The upper of two plates that clamp a hexacopter's six arms at its centre. One is needed a year. Sizes in mm from the centre; the first arm lies on +X, the others every 60°.

- Arms: M2.5 bolts at radii 50 and 80 on each arm, 10.5 to either side of its axis. The lower plate is 21 away. Each rotor lifts up to 14 N at radius 325.
- M3 screws: battery deck (±65, 0), (±39, ±27); dampers (±15, ±39); mast (72, 50); wiring tray at radius 91 along 210°, 20 to either side.
- M2.5 screws for rail hangers: x = ±23 and ±37, y = ±85.
- A button with an M8 thread at (0, 87).
- Leads up to 3 thick rise at (0, −15), (4, 66), (−3, 70), (−5, −68), (58, −34) and (−58, −34).
- Keep it light. The workshop has no carbon sheet.

The two plates work as the skins of a sandwich. One rotor's 14 N at 325 mm gives 14 × 275 / 23 = 167 N in the plane of this plate at the inner bolts. The strip there is about 42 mm wide, less two 2.7 mm holes, so a 2 mm plate sees only about 2 MPa.

Phenolic laminate is therefore strong enough, at half the density of aluminium, and the router cuts outline and holes from one sheet.

The outline is a twelve-sided plate, 194 mm across flats, with 12 mm corners. That leaves 4.4 mm outside the tray's holes and 5.9 mm outside the button's.

Six windows lie between the arms, where little load passes. They save mass, and four of them let leads through. The lead at (0, −15) rises through a 54 × 44 mm opening in the middle. All inner corners have a radius of 4 or 6 mm for the cutter.

The model, in build123d:

```python
"""Upper plate."""

import math
from functools import cache
from build123d import *

M25_CLEAR = 2.7
M3_CLEAR = 3.2
ARM_COUNT = 6
CLAMP_PITCH = 21
ROOT_CLAMPS = (50, 80)
PLATE_T, PLATE_R, PLATE_SIDES, PLATE_CORNER = 2, 97, 12, 12
UPPER_OPENING = (54, 44, 6)
WINDOW = ((54, -7, 4), (76, -12, 4), (76, 12, 4), (54, 7, 4))  # between two arms
UPPER_WINDOWS = range(30, 360, 60)
END_POST = 65
DECK_POSTS = [(-END_POST, 0), (END_POST, 0), (-39, -27), (39, -27), (-39, 27), (39, 27)]
DAMPERS = [(x, y) for x in (-15, 15) for y in (-39, 39)]
RAIL_X = 30
HANGER_Y = 85
HANGER_PITCH = 14
MAST_AT = (72, 50)
BUTTON_AT = (0, 87)
BUTTON_D = 8
BAY_ANGLE = 210
TRAY_ROOT = 87
TRAY_W = 48
TRAY_POST = 8
TRAY_SCREWS = [(TRAY_ROOT + TRAY_POST / 2, s * (TRAY_W - TRAY_POST) / 2) for s in (-1, 1)]


def polar(radius, angle, about=(0, 0)):
    return (about[0] + radius * math.cos(math.radians(angle)), about[1] + radius * math.sin(math.radians(angle)))


def outline(points, radius=0):
    """A polygon with rounded corners; a third number in a point is that corner's own radius."""
    with BuildSketch(mode=Mode.PRIVATE) as shape:
        with BuildLine():
            Polyline([p[:2] for p in points], close=True)
        make_face()
        for p in points:
            if r := (p[2] if len(p) > 2 else radius):
                fillet(shape.vertices().sort_by_distance((*p[:2], 0))[0], r)
    face = shape.sketch.face()
    return face if face.normal_at().Z > 0 else -face


def holes(places, diameter):
    """Round holes in the sketch that is being drawn."""
    with Locations(*places):
        Circle(diameter / 2, mode=Mode.SUBTRACT)


ARM_ANGLES = [360 * k / ARM_COUNT for k in range(ARM_COUNT)]
ROOT_BOLTS = [polar(s * CLAMP_PITCH / 2, a + 90, polar(r, a)) for a in ARM_ANGLES for r in ROOT_CLAMPS for s in (-1, 1)]
HANGERS = [(x, y) for x in (-RAIL_X, RAIL_X) for y in (-HANGER_Y, HANGER_Y)]
HANGER_SCREWS = [(x + s * HANGER_PITCH / 2, y) for x, y in HANGERS for s in (-1, 1)]
TRAY_POSTS = [polar(across, BAY_ANGLE + 90, polar(r, BAY_ANGLE)) for r, across in TRAY_SCREWS]


def centre_plate(window_angles, screws, opening):
    with BuildSketch() as plate:
        RegularPolygon(PLATE_R, PLATE_SIDES, major_radius=False, rotation=180 / PLATE_SIDES)
        fillet(plate.vertices(), PLATE_CORNER)
        RectangleRounded(*opening, mode=Mode.SUBTRACT)
        for angle in window_angles:
            add(outline(WINDOW), rotation=angle, mode=Mode.SUBTRACT)
        holes(ROOT_BOLTS, M25_CLEAR)
        holes(screws + TRAY_POSTS, M3_CLEAR)
    return plate.sketch


@cache
def make_upper_plate():
    with BuildPart() as plate:
        with BuildSketch():
            add(centre_plate(UPPER_WINDOWS, DECK_POSTS + DAMPERS + [MAST_AT], UPPER_OPENING))
            holes(HANGER_SCREWS, M25_CLEAR)
            holes([BUTTON_AT], BUTTON_D + 0.2)
        extrude(amount=PLATE_T)
    return plate.part


result = make_upper_plate()
```
